- Keeps the inner rings of two ball bearings apart on a fixed steering post.
- The post is 6 mm in diameter. The bearings are 6 x 13 x 5 mm, and their inner rings are 8.2 mm outside.
- A tube with an 11 mm bore turns round the post on these bearings. Their outer rings are pressed into the tube, and their inner rings slide onto the post. The shoulders for their outer rings are 55.9 mm apart.
- An M4 screw at the post's end clamps both inner rings and whatever lies between them, with up to about 2 kN.
- The steering must turn freely after the screw is fully tight.
- Enclosed, but dusty. 400 a year.

Length is the only dimension that needs care. The outer rings' shoulders are 55.9 mm apart, so I face the sleeve to 56 mm, +0.1/-0. The clamp force then runs through inner rings and sleeve. The second outer ring is pressed in only until its inner ring meets the sleeve, which leaves 0.1 mm between it and its shoulder. At 2 kN the sleeve shortens by 0.08 mm (100 MPa / 69,000 MPa x 56 mm) and the ring creeps after it, so only 0.02 mm of that gap is left. The balls carry no more than the grip of the ring's press fit. A sleeve shorter than 55.98 mm would bring the ring onto its shoulder and let the screw press on the balls.

The rest comes from stock. Drawn 6061 tube of 7.94 mm with a 0.9 mm wall has a 6.14 mm bore, which slides over the post. Its outside stays within the 8.2 mm inner rings and clears the turning tube by 1.5 mm. The wall's area is 19.9 mm², so 2 kN gives 100 MPa, well under yield. Sawing and facing are all it needs.

The part in build123d (millimetres):

```python
"""Post sleeve."""

from build123d import *

BEARINGS = {"6901": (12, 24, 6, 15.8), "6802": (15, 24, 5, 17.9), "698": (8, 19, 6, 11.5), "686": (6, 13, 5, 8.2)}  # bore, outside, width, inner ring
TUBE_Z = 83
TUBE_TOP = 149
SLEEVE_TUBE = (7.938, 0.9)  # outside, wall
UP, DOWN = (Align.CENTER, Align.CENTER, Align.MIN), (Align.CENTER, Align.CENTER, Align.MAX)


def boss(places, d, height):
    with Locations(*places):
        Cylinder(d / 2, height, align=UP)


def holes(places, d, depth):
    with Locations(*places):
        Cylinder(d / 2, depth, align=DOWN, mode=Mode.SUBTRACT)


def coil(outside, wire, length):
    with BuildPart() as part:
        boss([Pos()], outside, length)
        holes([Pos(0, 0, length)], outside - 2 * wire, length)
    return part.part


result = coil(*SLEEVE_TUBE, TUBE_TOP - TUBE_Z - 2 * BEARINGS['686'][2])
```
